- Body of the large drum in a hand carder, which collects the wool. One per machine, 300 a year.
- It turns with a 12 mm hexagon shaft, pressed on by hand press, and must run true. It fills the 92 mm between a gear's hub and the end of the hexagon.
- It wears wire cloth, taped on: 2.6 mm of backing and tape, 12 mm of wire. The points must reach a radius of 87.6 mm.
- The cloth's two ends meet along one line parallel to the axis. A flat strip, 92 × 10 × 2 mm, presses on both, held by three countersunk 2.9 × 13 tapping screws 38 mm apart, the middle one at half length.
- Worst load: 8 N m from the shaft, or 91 N at the points.
- Stored at up to 55 °C. The whole machine is carried by hand, so weight counts.

87.6 less 14.6 mm of cloth gives a 73 mm radius. A solid body would weigh well over a kilogram, so it is a wheel: a 3.2 mm rim, six 3.2 mm spokes and a 22 mm hub. PETG stands the heat, and printing needs no mould. It prints upright with the spokes starting on the bed; they stop 21 mm short of the rear, while rim and hub run on.

A flat strip on a round drum would squeeze the cloth unevenly, so the core has a 10 mm flat under the seam. Behind it the rim thickens into a pad 13 mm deep, since 3.2 mm would hardly hold a screw. The pilots are 2.4 mm, 10.5 mm deep.

A 92 mm press fit would be hard to push on. The bore therefore grips only on a land at each end, 12 mm long with its lead-in, broached in line to 11.92 mm, which is also what makes it run true. Between them it opens to 12.5 mm.

CAD program (OpenSCAD, mm):

```openscad
// Main core.

$fn = 96;
RIM_FN = 360;  // for the drum's large radii
EPS = 0.01;

BASE_W = 120;
GEAR_T = 14;
GEAR_HUB_L = 6;
PRESS = 0.08;
// gear and drum are pressed on; the drum grips on a land at each end
HEX_AF = 12;
HEX_LAND = 12;
HEX_RELIEF = 12.5;
HEX_MOUTH = 14.5;
HEX_BORE = HEX_AF - PRESS;
SIDE_GAP = 4;
GEAR_L = GEAR_T + GEAR_HUB_L;
HEX_L = BASE_W - 2 * SIDE_GAP;
DRUM_W = HEX_L - GEAR_L;
MAIN_R = 73;
RIM_T = 3.2;
SPOKE_T = 3.2;
SPOKE_L = 71;
SEAM_ANGLE = -75;
PAD_T = 13;
MAIN_HUB_D = 22;
STRIP_W = 10;
STRIP_PITCH = 38;
TAPPING_PILOT = 2.4;
STRIP_PILOT_DEEP = 10.5;

function polar(r, angle) = [r * cos(angle), r * sin(angle)];

function arc(centre, r, from, to, steps = 24) =
    [for (i = [0 : steps]) centre + polar(r, from + (to - from) * i / steps)];

module hexagon(across, depth, top = 0) {
    translate([0, 0, top - depth])
        cylinder(h = depth, d = across / cos(30), $fn = 6);
}

// Tight on the shaft, with a lead-in at each end.
module hex_bore(depth) {
    mouth = HEX_MOUTH / 2;
    hexagon(HEX_BORE, depth + 2 * EPS, top = EPS);
    translate([0, 0, -2])
        cylinder(h = 2 + EPS, r1 = mouth - 2, r2 = mouth + EPS);
    translate([0, 0, -depth - EPS])
        cylinder(h = 2 + EPS, r1 = mouth + EPS, r2 = mouth - 2);
}

// The six openings between a hub, a rim and straight spokes; their corners are rounded at the rim.
module bays(inner, outer, spoke, angle, size) {
    edge = 30 - asin((spoke / 2 + size) / (outer - size));  // where the rim meets the rounding
    bay = concat(
        [[spoke / 2 / sin(30), 0]],
        arc(polar(outer - size, -edge), size, -120, -edge),
        [for (a = [-floor(edge) : floor(edge)]) polar(outer, a)],
        arc(polar(outer - size, edge), size, edge, 120)
    );
    difference() {
        for (a = [angle : 60 : angle + 300])
            rotate(a + 30) polygon(bay);
        circle(inner);
    }
}

STRIP_SCREWS = [for (k = [-1 : 1]) -DRUM_W / 2 + k * STRIP_PITCH];

// A core is flat under the seam strip, which then squeezes both ends of the cloth evenly.
function seam_level(radius) = sqrt(pow(radius, 2) - pow(STRIP_W / 2, 2));

module beyond_seam(radius, level) {
    rotate(SEAM_ANGLE)
        translate([level, -1.5 * radius, -1.5 * DRUM_W])
            cube([radius, 3 * radius, 3 * DRUM_W]);
}

module drum_blank(radius) {
    difference() {
        translate([0, 0, -DRUM_W])
            cylinder(h = DRUM_W, r = radius, $fn = RIM_FN);
        beyond_seam(radius, seam_level(radius));
    }
}

// The rim is thick under the seam, for the strip's screws.
module seam_pad(radius) {
    beyond_seam(radius, radius - PAD_T);
}

module openings() {
    translate([0, 0, -SPOKE_L - EPS])
        linear_extrude(SPOKE_L + 2 * EPS)
            bays(MAIN_HUB_D / 2, MAIN_R - RIM_T, SPOKE_T, SEAM_ANGLE + 30, 6);
}

// the spokes end short of the rear
module rear() {
    translate([0, 0, -DRUM_W - EPS])
        linear_extrude(DRUM_W - SPOKE_L + EPS)
            difference() {
                circle(MAIN_R - RIM_T, $fn = RIM_FN);
                circle(MAIN_HUB_D / 2);
            }
}

module core() {
    difference() {
        drum_blank(MAIN_R);
        difference() {
            union() {
                openings();
                rear();
            }
            seam_pad(MAIN_R);
        }
        hex_bore(DRUM_W);
        hexagon(HEX_RELIEF, DRUM_W - 2 * HEX_LAND, top = -HEX_LAND);
    }
}

module pilots() {
    rotate(SEAM_ANGLE)
        for (z = STRIP_SCREWS)
            translate([seam_level(MAIN_R) - STRIP_PILOT_DEEP, 0, z])
                rotate([0, 90, 0])
                    cylinder(h = STRIP_PILOT_DEEP + EPS, d = TAPPING_PILOT);
}

difference() {
    core();
    pilots();
}
```
